- Closes the bottom of the guard round an extruder's drive, and holds a terminal strip inside.
- Datum: the extruder's axis, on top of the steel deck; y points to the rear.
- Deck: M4 threads at x = ±42, y = -52 and 40.
- Guard shells: 3 mm walls that start 43 mm up. Outside they reach from y = -143 to 65 and x = ±59, and narrow to ±42 at the front. Small screws come in 50 mm up: two at the front, at x = ±6, and one on each side at y = 10.
- Standing on the deck: the extruder's 80 mm foot; a 66 mm blower at y = -96; 18 mm grommets at (0, -52) and (±24, -55).
- Terminal strip: facing forward at y = -70, 136 mm up, with two screws 30 mm apart.
- 10 a year; dusty, damp sites.

A tapered skirt, an inner lip and a tall bridge in one piece would need a complicated mould. For ten a year I have it sintered from PA12 powder and painted.

The skirt widens by 6 mm a side from the deck to the shells. A lip 14 mm high and 7 mm thick then stands inside them with 0.2 mm of room. It locates the shells, and their tapping screws bite into its 2.3 mm holes.

The floor is 3 mm thick, with four 4.5 mm screw holes. Foot and blower get 1 mm of room all round, and each grommet's hole 3 mm; these openings run together.

The terminal strip sits on a cross beam 5 mm thick and 22 mm high, on two legs of 7 × 12 mm that grow out of the lip. Two 8 mm bosses behind the beam give its screws enough depth.

CAD program (CadQuery, mm):

```python
"""Shell base. The deck's top lies at z = 369."""

import cadquery as cq

CLEAR = {3: 3.4, 4: 4.5, 5: 5.5, 6: 6.6, 8: 9, 10: 11}  # clearance holes
HOLDER_Z = 363
HOLDER_T = 6
DECK_Z = HOLDER_Z + HOLDER_T
FEED_D = 80
AIR_Y = -96
BLOWER_D = 66
GROMMETS = [(0, -52), (24, -55), (-24, -55)]
GROMMET_D = 18
SHELL_Z = 412
SHELL_WALL = 3
SHELL_FRONT, SHELL_REAR, SHELL_HALF, SHELL_NOSE, SHELL_KNEE = -143, 65, 59, 42, -45
LIP_H = 14
LIP_T = 7
FLANK_SCREWS_Y = (10, -28)
BASE_SCREWS = [(x, y) for x in (-42, 42) for y in (-52, 40)]
SEAM_X = 6
SEAM_LOW = SHELL_Z + LIP_H / 2
STRIP_FIX_X = 15
STRIP_Y, STRIP_Z, STRIP_BEAM, STRIP_LEG, STRIP_LEG_X = -70, 505, (5, 22), (7, 12), 47.5  # it is screwed to a bridge on the shell base
SCREW_BOSS_D = 8
SCREW_BOSS_L = 8


def outline(corners, z):
    """A wire at height z from corners (x, y, radius)."""
    wire = cq.Wire.makePolygon([cq.Vector(x, y, z) for x, y, _ in corners], close=True)
    for x, y, radius in corners:
        corner = cq.Vector(x, y, z)
        vertex = min(wire.Vertices(), key=lambda v: (v.Center() - corner).Length)
        wire = wire.fillet2D(radius, [vertex])
    return wire


def shell_plan(z, inset=0.0):
    half, front, rear = SHELL_HALF - inset, SHELL_FRONT + inset, SHELL_REAR - inset
    right = [(SHELL_NOSE - 0.85 * inset, front, 40 - inset), (half, SHELL_KNEE, 200 - inset), (half, rear, 26 - inset)]
    return outline(right + [(-x, y, r) for x, y, r in reversed(right)], z)


lip = SHELL_WALL + 0.2
skirt = cq.Solid.makeLoft([shell_plan(DECK_Z, 6), shell_plan(SHELL_Z)], True)
rim = cq.Workplane("XY", origin=(0, 0, SHELL_Z)).add(shell_plan(SHELL_Z, lip)).toPending().extrude(LIP_H)
cavity = cq.Solid.makeLoft(
    [
        shell_plan(DECK_Z + SHELL_WALL, 9),
        shell_plan(SHELL_Z - 8, 4.5),
        shell_plan(SHELL_Z, lip + LIP_T),
        shell_plan(SHELL_Z + LIP_H, lip + LIP_T),
    ],
    True,
)
base = cq.Workplane(obj=skirt).union(rim).cut(cq.Workplane(obj=cavity))

deck_openings = (
    cq.Workplane("XY", origin=(0, 0, DECK_Z))
    .circle(FEED_D / 2 + 1)
    .extrude(SHELL_WALL)
    .moveTo(0, AIR_Y)
    .circle(BLOWER_D / 2 + 1)
    .extrude(SHELL_WALL)
    .moveTo(0, AIR_Y / 2)
    .rect(30, -AIR_Y)
    .extrude(SHELL_WALL)
    .pushPoints(GROMMETS)
    .circle(GROMMET_D / 2 + 3)
    .extrude(SHELL_WALL)
)
base_holes = (
    cq.Workplane("XY", origin=(0, 0, DECK_Z))
    .pushPoints(BASE_SCREWS)
    .circle(CLEAR[4] / 2)
    .extrude(SHELL_WALL)
)
base = base.cut(deck_openings).cut(base_holes)

seam_holes = (
    cq.Workplane("XZ", origin=(0, SHELL_FRONT, SEAM_LOW))
    .pushPoints([(-SEAM_X, 0), (SEAM_X, 0)])
    .circle(1.15)
    .extrude(-(lip + LIP_T + 1))
)
flank_holes = (
    cq.Workplane("YZ", origin=(0, FLANK_SCREWS_Y[0], SEAM_LOW))
    .circle(1.15)
    .extrude(SHELL_HALF, both=True)
)
base = base.cut(seam_holes).cut(flank_holes)

beam = cq.Workplane("XY", origin=(0, STRIP_Y, STRIP_Z)).box(2 * STRIP_LEG_X, *STRIP_BEAM, centered=(True, False, True))
legs = (
    cq.Workplane("XY", origin=(0, STRIP_Y + STRIP_LEG[1] / 2, STRIP_Z + STRIP_BEAM[1] / 2))
    .rarray(2 * STRIP_LEG_X, 1, 2, 1)
    .rect(*STRIP_LEG)
    .extrude(-(STRIP_Z - SHELL_Z))
)
strip_screws = cq.Workplane("XZ", origin=(0, STRIP_Y, STRIP_Z)).pushPoints([(-STRIP_FIX_X, 0), (STRIP_FIX_X, 0)])
bosses = strip_screws.circle(SCREW_BOSS_D / 2).extrude(-(SCREW_BOSS_L + 1))
boss_holes = (
    cq.Workplane("XZ", origin=(0, STRIP_Y, STRIP_Z))
    .pushPoints([(-STRIP_FIX_X, 0), (STRIP_FIX_X, 0)])
    .circle(1.15)
    .extrude(-(SCREW_BOSS_L + 1))
)

result = base.union(beam).union(legs).union(bosses).cut(boss_holes)
```
